A camera looks out through a glass window that must stay pressed on its shoulder, although the metal bracket behind it is screwed up tight. This part fills the gap between the two.

- Glass: flange of 76 mm, flat back, in a pocket of 76.4 mm.
- Bracket: flat, with a round opening of 60 mm, screwed hard against the pocket's rim. The gap to the glass is then 0.7 mm.
- A heating ring with a 61 mm opening sits on the bracket's far side. The camera sees through it, and this part may reach no further in.
- The glass needs roughly 100 N, spread evenly, and must not touch the bracket. Its flange rests on the pocket's aluminium shoulder.
- -20 to 50 °C beside the heater, in dry air.
- 200 a year.

Metal on glass would crack it at the first uneven screw, so the gap needs something soft with a known squeeze. Closed-cell foam does that, and a laser cuts such rings from sheet without a tool.

I take 1 mm foam for the 0.7 mm gap. It is squeezed by 30%, which I estimate gives about 90 N over the ring. The bracket stops on the pocket's rim, so tightening its screws further adds nothing to that force.

The ring is 76 mm outside, the same as the glass flange, and drops into the pocket without being centred by hand. Inside it is 61 mm, in line with the heating ring, so it takes nothing from the view and leaves a band 7.5 mm wide. The actual force depends on the foam's grade and should be checked on the first batch.

The part in CadQuery (millimetres):

```python
"""Window pad. Closed-cell foam between the glass and the camera's bracket: it keeps the glass on its seat, and the screws' force off it."""

import cadquery as cq

WINDOW_FLANGE_D = 76
WINDOW_PAD_T = 1
HEATER = (61, 72, 0.5)

pad = cq.Workplane("XY").circle(WINDOW_FLANGE_D / 2).circle(HEATER[0] / 2).extrude(WINDOW_PAD_T)

result = pad
```
